Design the conductor that brings 79 A from a bare terminal outside the furnace to a heating ribbon inside. Places are radii from the furnace's axis, and your part lies along one.

Inside, the ribbon is FeCrAl, 1 mm thick and 12 high, standing on edge. Its straight end runs radially from 456 to 508, in the vertical plane through your axis, and its top edge is level with that axis. It is to be welded to your part. From 516 to 520 sits a welded stop ring with a 12.1 bore. A ceramic tube and bushing, both bored 13, follow from 520 to 770. A washer and an M12 nut clamp them from outside. A 4 mm copper flag at 803 is held between a nut and washer on each side.

The inner end sees 750 °C or more, the outer end open air. We need 360 a year.

The material follows from the weld: FeCrAl joins to the FeCrAl ribbon and stands the same heat. A plain Ø12 bar, turned and then milled, fits the stop and takes the M12 thread directly.

Its section is 113 mm² against the ribbon's 12, so it makes about a ninth of the ribbon's heat per length and the lead-out stays cooler than the element.

The rod runs from 470 to 830, 360 mm. Over its first 40 mm one side is milled away to 0.5 mm past the axis. The ribbon lies on that flat exactly in its own plane, without a bend, and overlaps it by 38 mm. About 50 mm² of rod remain there, four times the ribbon.

The outer 65 mm are threaded. The thread starts at 765, 5 mm inside the bushing, so the first nut can always draw tight, and the end stands about 10 mm past the last nut. A 1 mm chamfer starts the nuts.

CAD program (CadQuery, mm):

```python
"""Terminal rod. It lies along z, which points outward; z = 0 is its inner end, at radius 470."""

import cadquery as cq

RIBBON_T = 1
ROD_D = 12
ROD_IN = 470
ROD_OUT = 830
ROD_LAP = 40

rod = (
    cq.Workplane("XY")
    .circle(ROD_D / 2)
    .extrude(ROD_OUT - ROD_IN)
    .faces(">Z")
    .edges()
    .chamfer(1)
)
lap = cq.Workplane("XY", origin=(0, -RIBBON_T / 2, 0)).box(
    2 * ROD_D, ROD_D, ROD_LAP, centered=(True, False, False)
)
rod = rod.cut(lap)  # lap for the ribbon

result = rod
```
